Two posts at the nose of a small quadcopter hold its lower and upper decks 24.8 mm apart, which makes 4,000 posts a year. An M2 screw enters each end through a 2.2 mm hole in the deck, 3.4 mm deep from below and 4.4 mm from above, and a soft guard with a bore that narrows from 3.7 mm at the foot to 3.25 mm at the top is pushed down over the post and must grip it. A hard landing can put 120 N along the post, the decks are glass-epoxy, and mass matters to the tenth of a gram.

The guard's bore sets the diameter: at 3.5 mm the post slips in at the foot and is gripped by 0.25 mm at the top. That leaves a wall of 0.75 mm round an M2 thread.

The weakest contact is the end face on the deck. With a 0.2 mm chamfer outside and the deck's 2.2 mm hole inside, 3.75 mm² remains, and 120 N gives 32 MPa, which the laminate bears.

I turn it from 6061-T6 bar, which is a third of steel's weight and taps cleanly. Both ends are threaded 5.5 mm deep, over a pilot hole of 7 mm, so neither screw bottoms. The middle 10.8 mm stays solid. The length of 24.8 mm is the size to hold, since it sets the gap between the decks.

The model, in CadQuery:

```python
"""Nose standoff."""

import cadquery as cq

CENTRE_T = 1.8
PLATE_T = 1.6
ARM_T = 3
STANDOFF_L = 20
Z_BOTTOM = 6
Z_ARM = Z_BOTTOM + PLATE_T
Z_CENTRE = Z_ARM + ARM_T
Z_DECK = Z_CENTRE + CENTRE_T
Z_TOP = Z_DECK + STANDOFF_L
M2 = 2
M2_PITCH = 0.4
STANDOFF_D, STANDOFF_TAP, STANDOFF_DRILL = 3.5, 5.5, 7
NOSE_STANDOFF_L = Z_TOP - Z_ARM
length = NOSE_STANDOFF_L

post = cq.Workplane("XY").circle(STANDOFF_D / 2).extrude(length)
post = post.edges("%CIRCLE").chamfer(0.2)
for end in (">Z", "<Z"):
    post = post.faces(end).workplane().hole(M2, STANDOFF_TAP)
    post = post.faces(end).workplane().hole(M2 - M2_PITCH, STANDOFF_DRILL)

result = post
```
